- Closes the outer end of a drone's tubular arm against spray and rinse water, and softens knocks when the arm is folded.
- Tube: 30 mm outside, 27 mm inside, cut square.
- Next neighbour: a motor mount that grips the tube, with its face 10 mm back from the tube's end.
- Folded, the tube points 60.5° below level, and the centre of its end is 20 mm above the floor. The cap must not touch flat ground.
- It must stay on through vibration and come off by hand, so that the leads inside can be reached.
- Outdoors, 0 to 40 °C, in sun and water-based crop chemicals.
- 800 a year.

A cap that grips by its own stretch needs no fixing and pulls off by hand. EPDM suits sun, water and water-based chemicals; oily mixtures would swell it. At 800 a year a simple compression mould is enough.

The bore is 28.5 mm, so the 30 mm tube stretches it by about 5%. It reaches 9 mm over the tube and stops 1 mm short of the motor mount. Outside diameter is 37 mm, which leaves a wall of just over 4 mm to take knocks.

The closed end is 3 mm thick, and its outer edge is rounded by 3 mm. That matters when folded: the lowest point of the cap is then more than 9 mm over the floor. On rough ground it can still touch, but rubber touches first.

CAD program (build123d, mm):

```python
"""End cap."""

from build123d import *

RUBBER_STRETCH = 0.05  # the bore is smaller than the tube by this part of the tube's diameter
ARM_D = 30
END_CAP = (37, 12, 3)  # diameter, length, floor
DOWN = (0, 0, -1)
ON_FLOOR = (Align.CENTER, Align.CENTER, Align.MIN)


def rod(d, at, way, length, mode=Mode.ADD):
    """A cylinder from a point along a direction."""
    with Locations(Plane(at, z_dir=way)):
        Cylinder(d / 2, length, align=ON_FLOOR, mode=mode)


def hole(d, at, way, depth):
    rod(d, at, way, depth, Mode.SUBTRACT)


d, length, floor = END_CAP
with BuildPart() as cap:
    rod(d, (0, 0, floor), DOWN, length)
    fillet(cap.edges().sort_by(Axis.Z)[-1], 3)
    hole(ARM_D * (1 - RUBBER_STRETCH), (0, 0, 0), DOWN, length)

result = cap.part
```
